Four of these hang a spraying drone's tank from its legs. Taking the top of the tank's ledge as z = 0, an upright M5 bolt comes up through the ledge and reaches 13 mm above it; the leg, a 20 mm tube that may not be drilled, has its axis 44 mm outboard of the bolt at that level and leans 21° toward the tank as it rises. The tank leaves a pocket 34 mm wide, with its wall 17 mm inboard of the bolt and receding about 3 mm over the next 32 mm of height. Tank, liquid and batteries weigh 25 kg, so a 3 g landing puts 184 N on each bolt. The position along the leg must be adjustable at assembly, chemicals splash everywhere, and 8,000 are needed a year.

The shape is the same all along the leg, so I extrude it in 6063 and saw it at 21°. The sawn ends then lie level, and the lower one sits flat on the ledge.

A ring with a 20.06 mm bore and a 3 mm wall slides on the leg. An extruded bore varies by about ±0.2 mm, too much for that fit, so it is extruded at 19.6 mm and reamed to size. A 3 mm slit on the outboard side, closed by two M3 screws, makes it grip. With about 1 kN in each screw, friction holds at least 0.15 × 2 × 2,000 = 600 N against 172 N along the leg.

A 13 mm wide arm reaches to the bolt, with a 7 × 12 mm window to save weight. The upright thread crosses the slanted profile, so the arm runs 10 mm past the bolt at mid height; at the lower end that still leaves only 1.9 mm of wall, which is the tightest spot. The piece is 32 mm high, tapped 16 mm deep for the bolt, and anodised.

CAD program (build123d, mm):

```python
"""Tank clamp. The origin lies on the leg's axis, 16 mm above the ledge; z runs up the leg, and +y toward the tank."""

import math
from build123d import *

SKID_Y = 270
SKID_Z = 20
LEG_LEAN = 21
LEG_D = 20
SIN_LEAN, COS_LEAN, TAN_LEAN = (f(math.radians(LEG_LEAN)) for f in (math.sin, math.cos, math.tan))
LEDGE_Z = (180, 205)
TANK_BOLT_Y = 155
TANK_CLAMP_H = 32
TANK_CLAMP_Z = LEDGE_Z[1] + TANK_CLAMP_H / 2
TANK_CLAMP_REACH = SKID_Y - (TANK_CLAMP_Z - SKID_Z) * TAN_LEAN - TANK_BOLT_Y
PITCH = {3: 0.5, 4: 0.7, 5: 0.8, 6: 1}
STAND = (Align.CENTER, Align.CENTER, Align.MIN)


def outline(points, radius=0, plane=Plane.XY):
    clockwise = sum(a[0] * b[1] - a[1] * b[0] for a, b in zip(points, [*points[1:], points[0]])) < 0
    with BuildSketch(plane) as shape:
        Polygon(*(points[::-1] if clockwise else points), align=None)
        if radius:
            fillet(shape.vertices(), radius)
    return shape.sketch


def hole(at, along, d, depth, **more):
    """A drilled hole; with tap, d is the thread's size."""
    return dict(at=tuple(at), along=tuple(along), d=d, depth=depth, **more)


def drill(holes):
    for h in holes:
        with Locations(Plane(Vector(h["at"]) - Vector(h["along"]) * 0.5, z_dir=h["along"])):
            Cylinder(h.get("ream", h["d"]) / 2, h.get("tap_depth", h["depth"]) + 0.5, align=STAND, mode=Mode.SUBTRACT)
            if "tap_depth" in h:
                Cylinder((h["d"] - PITCH[h["d"]]) / 2, h["depth"] + 0.5, align=STAND, mode=Mode.SUBTRACT)
            if "countersink" in h:
                Cone(h["countersink"] / 2 + 0.5, 0, h["countersink"] / 2 + 0.5, align=STAND, mode=Mode.SUBTRACT)


LEVEL = Plane((0, 0, 0), x_dir=(1, 0, 0), z_dir=(0, -SIN_LEAN, COS_LEAN))
PINCH_Y, PINCH_END, PINCH_HALF, PINCH_SLIT = -16, -20.5, 6.5, 3
PINCH_Z = [PINCH_Y * TAN_LEAN + z for z in (-8, 8)]
TANK_CLAMP_HOLES = [
    *(h for z in PINCH_Z for h in (hole((PINCH_HALF, PINCH_Y, z), (-1, 0, 0), 3.2, PINCH_HALF), hole((-PINCH_HALF, PINCH_Y, z), (1, 0, 0), 3, PINCH_HALF, tap=True))),
    hole(LEVEL.from_local_coords((0, TANK_CLAMP_REACH, -TANK_CLAMP_H / 2)), LEVEL.z_dir, 5, TANK_CLAMP_H + 1, tap=True, tap_depth=16),
]


def tank_clamp_profile():
    reach = TANK_CLAMP_REACH * COS_LEAN + 10
    with BuildSketch() as profile:
        Circle(13)
        add(outline([(-PINCH_HALF, PINCH_END), (PINCH_HALF, PINCH_END), (PINCH_HALF, reach), (-PINCH_HALF, reach)], 1.5))
        Circle(LEG_D / 2 + 0.03, mode=Mode.SUBTRACT)
        with Locations((0, 19.5)):
            RectangleRounded(7, 12, 1.5, mode=Mode.SUBTRACT)
    return profile.sketch


with BuildPart() as clamp:
    extrude(tank_clamp_profile(), 40, both=True)
    split(bisect_by=LEVEL.offset(TANK_CLAMP_H / 2), keep=Keep.BOTTOM)
    split(bisect_by=LEVEL.offset(-TANK_CLAMP_H / 2), keep=Keep.TOP)
    with Locations((0, PINCH_Y)):
        Box(PINCH_SLIT, 16, 80, mode=Mode.SUBTRACT)
    drill(TANK_CLAMP_HOLES)

result = clamp.part
```
